Design the adapter between a dividing head's spindle and a bought 125 mm scroll chuck. 1,500 a year.

Spindle, measured forward from its locating shoulder (39 to 46 mm across): a plain register of 38.98 mm for 6 mm, a relief, then a 1 1/2 inch thread, 8 per inch, from 11 to 28 mm. Just behind the shoulder sits a 110 mm plate with a degree scale on its front edge, which the user must still be able to read.

Chuck: flat back, 125 mm across, with a 95 mm recess 4.5 mm deep and three M8 threads on a 54 mm radius. Its jaw tips reach 84 mm ahead of its back face.

Cuts put 500 N on the jaw tips and 20 Nm about the axis. Keep the chuck close to the spindle. Coolant and chips are normal.

The chuck must run true with the spindle, so the register bore, thread and rear face are cut in one chucking. The front face and spigot, which carry the chuck, are then turned with the plate screwed onto a mandrel that copies the spindle's nose and shoulder. I turn it from a GJL-300 blank; grey iron machines cleanly and is stiff enough at these thicknesses.

The 39 mm bore centres on the spindle's register and the 60 mm boss face seats on its shoulder. The thread only pulls, so friction alone keeps the chuck from unscrewing when a cut turns it backwards. It must be screwed up to 40 Nm: it then takes about 30 Nm to loosen, against the cut's 20 Nm. The boss stands 10 mm proud of the rim, so the degree scale behind stays in view.

The rim is 125 mm across and 15 thick. Three 9 mm holes, counterbored 5 mm from behind, take M8 × 20 screws with 10 mm of iron under the head and 10 mm of thread in the chuck. A spigot of 94.98 mm, 4 long, centres the chuck and stays 0.5 mm off the recess floor, so the flat faces meet first. The chuck sits 25 mm from the spindle shoulder.

The model, in build123d:

```python
"""Backplate."""

from collections import namedtuple
from math import cos, radians, sin
from build123d import *

Holes = namedtuple("Holes", "places along d depth kind head pitch", defaults=("drill", (), 0))
PITCH = {3: 0.5, 4: 0.7, 5: 0.8, 6: 1, 8: 1.25, 10: 1.5, 12: 1.75}
Z = Vector(0, 0, 1)
UP = (Align.CENTER, Align.CENTER, Align.MIN)


def polar(r, angle):
    return r * cos(radians(angle)), r * sin(radians(angle))


def circle_of(r, count, z, start=0):
    return [(*polar(r, start + 360 * k / count), z) for k in range(count)]


BACK_Y = 62
REGISTER = 39
NOSE_Y = 73
NOSE = 38.1
CHUCK_Y = 87
CHUCK_D = 125
SPIGOT = 95
SPIGOT_L = 4
CHUCK_BOLTS = 54
RIM_L = 15
BACK_L = CHUCK_Y - BACK_Y
BACKPLATE = [(REGISTER, 0, 0.6), (60, 0, 1), (60, BACK_L - RIM_L), (CHUCK_D, BACK_L - RIM_L, 1), (CHUCK_D, BACK_L, 0.5), (SPIGOT - 0.02, BACK_L),
             (SPIGOT - 0.02, BACK_L + SPIGOT_L, 0.6), (NOSE, BACK_L + SPIGOT_L), (NOSE, NOSE_Y - BACK_Y), (REGISTER, NOSE_Y - BACK_Y)]
BACK_HOLES = Holes(circle_of(CHUCK_BOLTS, 3, BACK_L - RIM_L, 90), Z, 9, RIM_L + 1, head=(13.5, 5))


def section(profile):
    face = Face(Wire.make_polygon([(p[0] / 2, 0, p[1]) for p in profile]))
    for d, z, size in (p for p in profile if len(p) > 2):
        corner = [face.vertices().sort_by_distance((d / 2, 0, z))[0]]
        face = face.chamfer_2d(size, size, corner) if size > 0 else face.fillet_2d(-size, corner)
    return face


def turned(profile, at=Plane.XY, mode=Mode.ADD):
    revolve(at * section(profile), Axis(at.origin, at.z_dir), mode=mode)


def drilled(*sets):
    for h in sets:
        pitch = h.pitch or PITCH.get(h.d)
        with Locations(*[Plane(p, z_dir=h.along) for p in h.places]):
            Cylinder(h.d / 2, h.depth, align=UP, mode=Mode.SUBTRACT)
            if h.kind == "tap":
                Cylinder((h.d - pitch) / 2, h.depth + 2 * pitch, align=UP, mode=Mode.SUBTRACT)
            if len(h.head) == 2:
                Cylinder(h.head[0] / 2, h.head[1], align=UP, mode=Mode.SUBTRACT)
            elif h.head:
                Cone(h.head[0] / 2, 0, h.head[0] / 2, align=UP, mode=Mode.SUBTRACT)


def plain(profile, *holes):
    with BuildPart() as piece:
        turned(profile)
        drilled(*holes)
    return piece.part


result = plain(BACKPLATE, BACK_HOLES)
```
